- Behind every joint between two cover panels of a robot's upper body stands a post. There are eight joints, so 800 posts a year.
- Datum: centre of the post's foot.
- Foot: on an 8 mm plate, one M5 countersunk screw from below.
- Head: a ring plate 90 mm above the foot, one M4 screw from above.
- Panels: both lie flat on the post's outer face, with the joint on its middle line. M4 screws enter 12 mm to either side, at 49.5 mm for panels and at 76 mm for panels with the bumper rail.
- Some posts also carry a sensor's plate on the back, by an M4 screw at 12 mm and 49.5 mm high.
- Load: about 250 N inwards at the bumper's height.
- One kind of post for all places.

Nothing here needs more than a block with threads, so it is flat 6061-T6 bar, 40 by 16, sawn to 90 mm, drilled and tapped. The 40 mm width leaves 8 mm outside each row of screws and gives both panels a flat seat.

The four cross threads run right through the 16 mm. So covers screw in from the front and a sensor's plate from the back. The pattern is the same left and right, so one post fits all eight places.

The foot's M5 thread is 14 mm deep and the head's M4 is 11. Both lie on the middle line, clear of the cross holes. With the ring plate off, a 250 N push at 76 mm is 19 N m. The foot tips over its edge, 8 mm from the screw, which then sees 2.4 kN. An M5 bears that, and with the ring on, it sees far less.

The part in FreeCAD (millimetres):

```python
"""Band post. Stands behind each seam of the band."""

import FreeCAD as App
import Part
from FreeCAD import Vector

Z_BAND_TOP = 334
POST_W, POST_T, POST_HOLE, Z_PANEL_SCREW = 40, 16, 12, 293.5
Z_BUMPER = 320
Z_UPPER, UPPER_T = 236, 8
Z_TIER = Z_UPPER + UPPER_T
PITCH = {3: 0.5, 4: 0.7, 5: 0.8, 6: 1, 8: 1.25, 10: 1.5}
SIDES = (-1, 1)
UP, DOWN = Vector(0, 0, 1), Vector(0, 0, -1)


def drilled(part, points, up, d, depth):
    """Holes in the part, from each point against up."""
    for point in points:
        part = part.cut(Part.makeCylinder(d / 2, depth, point, up * -1))
    return part


def tapped(part, points, up, d, depth):
    """Blind threads, with three pitches of core hole under them."""
    part = drilled(part, points, up, d, depth)
    return drilled(part, points, up, round(d - PITCH[d], 1), depth + 3 * PITCH[d])


height = Z_BAND_TOP - Z_TIER
post = Part.makeBox(POST_W, POST_T, height, Vector(-POST_W / 2, -POST_T / 2, 0))
post = drilled(post, [Vector(s * POST_HOLE, POST_T / 2, z - Z_TIER) for s in SIDES for z in (Z_PANEL_SCREW, Z_BUMPER)], Vector(0, 1, 0), 4, POST_T)
post = tapped(post, [Vector(0, 0, 0)], DOWN, 5, 14)
post = tapped(post, [Vector(0, 0, height)], UP, 4, 11)

result = post
Part.show(result)
```
